- Anchors the lower end of a fold pin in a plastic hinge ear, so that the pin can be unscrewed for repair.
- The ear is 4.5 mm thick with an 8 mm hole; its outer face is flat for at least 6.5 mm round the hole's axis.
- The pin is a shoulder screw: 6 mm shoulder, 40 mm long, then M5 x 6 mm. Its head seats 44 mm from this ear's outer face.
- The pin must tighten on its shoulder without squeezing the ears. A lug turns against the ear's inner face, which must stay clear.
- Side load on the pin at this ear: up to 980 N.
- Damp outdoor use; 3,000 a year.

The pin's shoulder ends 44 - 40 = 4 mm inside the ear's outer face. The bush's body is therefore 4 mm long, and its end is the seat on which the shoulder tightens. That end stays 0.5 mm below the ear's inner face, clear of the turning lug.

Outside, a flange 12 mm across and 2 mm thick stops the bush from being drawn through the ear. It also brings the M5 thread to 6 mm, the whole length of the screw's thread.

The body is knurled slightly over 8 mm and pressed in, so it doesn't turn with the screw. The 0.4 mm lead-in at its end doesn't bear, so side load on the plastic is 980 / (8 x 3.6) = 34 MPa.

I turn it from brass C360 bar. It cuts and taps freely and doesn't rust in damp grass.

The part in OpenSCAD (millimetres):

```openscad
// Threaded bush, drawn upside down: z = 0 is the ear's outer face, the flange stands on it and the body runs toward -z.

$fn = 96;

EAR_OUT = 21.5;
BUSH_D = 8;
BUSH_L = 4;
BUSH_FLANGE = 12;
BUSH_FLANGE_T = 1;
FOLD_PIN = [2 * EAR_OUT + BUSH_FLANGE_T - BUSH_L, 6];   // shoulder and thread
PRESS = 0.03;

BUSH_SEAT = [
    [BUSH_D / 2 - 0.3, -BUSH_L],
    [BUSH_D / 2 + PRESS, 0.4 - BUSH_L],
    [BUSH_D / 2 + PRESS, 0],
    [BUSH_FLANGE / 2, 0]
];   // knurled
hole = 5;
flange = FOLD_PIN[1] - BUSH_L;
eps = 0.01;

module bush() {
    difference() {
        rotate_extrude()
            polygon(concat(
                [[0, -BUSH_L]],
                BUSH_SEAT,
                [[BUSH_FLANGE / 2, flange], [0, flange]]
            ));
        translate([0, 0, -BUSH_L - eps])
            cylinder(d = hole, h = BUSH_L + flange + 2 * eps);
    }
}

bush();
```
